Your part is the upper wall strip of a divider that ships folded and is lifted out of its box by hand. Take the box floor and the strip's mid-length as datums.

It drops over six card strips, 1 mm thick within 5% and 28 mm high, at ±8.9, ±26.7 and ±44.5 mm. Each has a slot from its top edge, 1.3 mm wide, with a ledge 13.8 mm above the floor; part of the slot's width runs on down to 8 mm. Those slots are loose, so this strip must do the holding: at least 0.04 N a crossing at the worst tolerances. The card may be strained to 1.2%.

All edges finish flush. Every crossing turns 80 degrees either way. The box is 126.6 mm inside, cold to -196 °C, and damp when thawing. A misplaced vial presses on the top edge with 5 N. The maker can't cut openings under 1.3 mm, and their width varies by 0.2 mm. Yearly need: 1.2 million.

The hard point is to grip 1 mm card with a 1.3 mm opening. I bow each slot by 0.6 mm and keep its width at 1.3. One edge then bears on the crossing strip at both ends and the other edge in the middle, which bends that strip 0.3 mm over 13.3 mm. The strain is 6 x 0.3 x 1 / 13.3² = 1.0%; thick board in a narrow cut reaches about 2%, over the limit, and takes some set. With thin board and a wide cut, 0.05 mm of bend is left, for an estimated 0.2 N.

The slots open downward, with 2 mm mouths to find the lower strips. A ledge at 14.2 mm stays 0.4 mm clear of the one below, so the floor sets the strips flush. Beside it the slot continues to 20 mm, so the card can twist over 12 mm in folding.

The strip is die cut from 1 mm card sized against water, 123.4 x 28 mm.

The model, in build123d:

```python
"""Plain strip. Upper strip: its slots open downward."""

from build123d import *

LENGTH = 123.4  # the strip ends fit inside a 133 x 133 x 52 cryobox
HEIGHT = 28
BOARD = 1
STRIPS = 6  # in each set
PITCH = 17.8  # each cell takes one 2 ml cryovial: body 12.4, cap to 13.5
SLOT = BOARD + 0.3  # play for the cut (0.2) and the board (5%)
GRIP = 0.3  # the lower strip is bent so far, for 2 N a crossing; thin board and a cut 0.2 off leave 0.2 N
BOW = SLOT - BOARD + GRIP
LEAD_IN = 0.5  # the mouth is so much wider than the board on each side
MOUTH = BOARD + 2 * LEAD_IN
SEAT_DEPTH = HEIGHT / 2 + 0.2  # a ledge in each slot: the two meet within 0.4 of flush
SLOT_DEPTH = 20  # runs on beside the ledge, so that the card twists over 12 mm as the grid folds
STATIONS = [(i - (STRIPS - 1) / 2) * PITCH for i in range(STRIPS)]


def slot_profile(bowed):
    """One slot, from its mouth at the origin along +y. Bowed, one edge bears at both ends and the other between them."""
    right = BOARD / 2 if bowed else SLOT / 2
    left = right - SLOT
    reach = HEIGHT - SEAT_DEPTH  # of the crossing strip's ledge
    relief = SLOT_DEPTH - reach + SLOT
    with BuildSketch() as slot:
        with BuildLine():
            Polyline((left, LEAD_IN), (-MOUTH / 2, 0), (MOUTH / 2, 0), (right, LEAD_IN))
            for x in (left, right):
                if bowed:
                    ThreePointArc((x, LEAD_IN), (x + BOW, (LEAD_IN + reach) / 2), (x, reach))
                else:
                    Line((x, LEAD_IN), (x, reach))
            Polyline((left, reach), (left, SEAT_DEPTH), (right, SEAT_DEPTH), (right, reach))
        make_face()
        with Locations((-SLOT / 2, SLOT_DEPTH - relief / 2)):
            SlotOverall(relief, SLOT, rotation=90)
    return slot.sketch


slot = slot_profile(bowed=True)
with BuildPart() as strip:
    with BuildSketch(Plane.XZ):
        Rectangle(LENGTH, HEIGHT, align=(Align.CENTER, Align.MIN))
        with Locations([(x, 0) for x in STATIONS]):  # slots from the bottom edge
            add(slot, mode=Mode.SUBTRACT)
    extrude(amount=BOARD / 2, both=True)

result = strip.part
```
